Please design the hold-down for the battery of a mobile robot. The pack weighs 5 kg and measures 220 wide, 116 fore and aft and 100 high. It stands on a 1 mm mat on a flat steel base plate, which can have M4 threads wherever you want them.

Take the plate's top and the pack's centre as datum. Posts stand on both sides, their nearest edges 140 from the centre. A shelf above has its lowest edges 110 over the plate. To change the pack, a technician takes off the charging contacts and their strut, which stand behind it, undoes the hold-down and slides it out backward together with the pack, between the posts and under the shelf.

It must keep the pack in place if the robot falls over: allow 100 N in any direction, twice the pack's weight. The pack's case is plastic and must not be pinched by metal; foam pads 6 thick, to be squeezed by 1.5, are available for its top. Dry indoor air. We build 300 robots a year.

A strap would hold the pack down but not fore and aft, so I make a bridge with lips. It is one piece of 2 mm DC01 steel, laser-cut, bent and zinc plated, which needs no tool of its own.

The bridge is 92 long, with legs 0.5 clear of the pack's sides and feet turned out to 137.5, inside the posts. Four M4 screws go through 5.5 holes at ±129 and ±34. Its top lies 107.5 over the plate, 2.5 under the shelf's edges. That leaves 4.5 over the pack, which squeezes the 6 mm pads as wanted. Two pads, 30 wide and 80 long, are glued under the top, centred 88 to each side.

In front and behind, a lip 120 wide turns down 24 and laps the pack's faces by 18.5. If all 100 N pressed on a lip's tip, it would see 100 x 24 / 80 = 30 MPa. Upward, 50 N a side acts 23.5 from the leg, which gives about 19 MPa in the top. Sideways the pack pushes about 50 above the foot; even one leg alone, 92 wide, would see 100 x 50 / 61 = 82 MPa. All three are well under this steel's yield.

The part in build123d (millimetres):

```python
"""Battery cover."""

import math
from build123d import *

SIDES = (1, -1)  # the robot's left, then its right
CLEAR = {3: 3.4, 4: 4.5, 5: 5.5, 6: 6.6, 8: 9}  # clearance holes, ISO 273 medium
SHEET = 2  # thickness of the steel
BEND_R = 2


def tan(degrees):
    return math.tan(math.radians(degrees))


def four(x, y, about=(0, 0)):
    return [(about[0] + i * x, about[1] + j * y) for j in (-1, 1) for i in SIDES]


BATTERY = (220, 116, 100)
MAT_T = 1
PAD = (30, 80, 6)
PAD_SQUEEZE = 1.5
COVER_H, COVER_L, COVER_FOOT, COVER_LIP, COVER_PLAY = MAT_T + BATTERY[2] + PAD[2] - PAD_SQUEEZE + SHEET, 92, 26, (120, 24), 0.5
COVER_SCREWS = four(129, 34)


def strip(points):
    """The section of a bent strip whose middle line has its corners at the points."""
    points = [Vector(point) for point in points]
    ways = [(b - a).normalized() for a, b in zip(points, points[1:])]
    across = [way.rotate(Axis.Z, 90) * SHEET / 2 for way in ways]
    with BuildSketch() as profile:
        with BuildLine():
            for side in SIDES:
                here = points[0] + across[0] * side
                for k, corner in enumerate(points[1:-1]):
                    setback = (BEND_R + SHEET / 2) * tan(ways[k].get_angle(ways[k + 1]) / 2)
                    leg = Line(here, corner - ways[k] * setback + across[k] * side)
                    here = TangentArc(leg @ 1, corner + ways[k + 1] * setback + across[k + 1] * side, tangent=ways[k]) @ 1
                Line(here, points[-1] + across[-1] * side)
            for k in (0, -1):
                Line(points[k] + across[k], points[k] - across[k])
        make_face()
    return profile.sketch


def hat(x, top, foot):
    """A bent section with two legs and their feet turned out."""
    half = [(x + foot, SHEET / 2), (x, SHEET / 2), (x, top)]
    return strip([*half, *[(-u, z) for u, z in reversed(half)]])


x, y, top = BATTERY[0] / 2 + COVER_PLAY + SHEET / 2, BATTERY[1] / 2 + COVER_PLAY + SHEET / 2, COVER_H - SHEET / 2
with BuildPart() as cover:
    extrude(Plane.XZ * hat(x, top, COVER_FOOT), COVER_L / 2, both=True)
    extrude(Plane.YZ * strip([(-y, top - COVER_LIP[1]), (-y, top), (y, top), (y, top - COVER_LIP[1])]), COVER_LIP[0] / 2, both=True)
    with Locations(COVER_SCREWS):
        Hole(CLEAR[5] / 2)

result = cover.part
```
